Eight pins join the outer and inner arms of a double scissor lift table, at crossings and knees. One pin design serves all eight places.

Along the pin, from the outer arm's outer face:

- 0 to 57.5 mm: a steel bore of 30 mm in the outer arm. The pin must not turn here.
- 58 to 112 mm: two lined bushes of 30 mm bore, flanges included, in the inner arm. They run without grease and swing 75° on the pin at each lift and each lowering.
- Outside the outer face lies a mild steel keeper plate, 6 mm thick with a 30.2 mm hole. It is bolted to the arm, and has to hold the pin both endwise and against turning.
- The inner arm must not slide off the far end.

The worst place is the knee that takes a cylinder's pull: 33 kN across the pin at each of 100,000 lifts, and 47 kN with 1500 kg on the deck, without permanent set. Yearly need: 2400.

The pin is held at one side only, so it bends like a stub. With 47 kN in the middle of the bushes, 27.5 mm from the outer arm's bore, the moment is 1.3 kN m. On a 30 mm pin that is about 490 N/mm². Plain carbon steel could take a set, so I use 42CrMo4 bar, bought quenched and tempered.

It is turned, then ground to 29.96 mm for the bushes. It is surface hardened from 20 mm to 112 mm, so the hard layer starts well inside the outer arm's bore. The pin bends most near the bore's mouth at 57.5 mm, and a layer that ended there would invite a fatigue crack. The tail stays unhardened, because the keeper is welded there. 42CrMo4 can crack beside a cold weld, so the tail is preheated to about 250 °C and left to cool slowly. It stands 8 mm out of the arm, through the 6 mm plate, which leaves 2 mm for the weld.

At the far end a groove 1.6 mm wide starts at 113.3 mm. The 1.3 mm between bush flange and circlip take a 1 mm shim, so the flange does not rub on the clip. The groove lies beyond the loaded length and does not weaken the pin. The pin ends at 120 mm, with 1 mm taken off its edge to lead it through the bushes.

CAD program (build123d, mm):

```python
"""Pivot pin. The outer arm's face is on z = 0; the keeper is welded on below it."""

from build123d import *

ARM_W = 50
INNER_Y, OUTER_Y = 330, 390
ARM_FACE = OUTER_Y + ARM_W / 2
PIN_D = 30
PIN_PLAY = 0.04
BUSH = (PIN_D, 34, 26, 42, 2)  # bore, seat, length, flange, wall
PIN_GROOVE = (28.6, 1.6)
BUSHED_HALF = ARM_W / 2 + BUSH[4]
KEEPER_T = 6
PIN_TAIL = KEEPER_T + 2
PIVOT_CLIP = ARM_FACE - INNER_Y + BUSHED_HALF + 1.3  # from the outer arm's face
PIVOT_PIN_L = 120


def turned(*profile):
    """The outline (r, z), turned about z."""
    with BuildPart() as piece:
        with BuildSketch(Plane.XZ):
            Polygon(*profile, align=None)
        revolve(axis=Axis.Z)
    return piece.part


def groove(r, start, size):
    """The four corners of a groove (diameter, width) in a turned outline."""
    return [(r, start), (size[0] / 2, start), (size[0] / 2, start + size[1]), (r, start + size[1])]


r, end = (PIN_D - PIN_PLAY) / 2, -PIN_TAIL

result = turned((0, end), (r - 1, end), (r, end + 1), *groove(r, PIVOT_CLIP, PIN_GROOVE), (r, PIVOT_PIN_L - 2), (r - 1, PIVOT_PIN_L), (0, PIVOT_PIN_L))
```
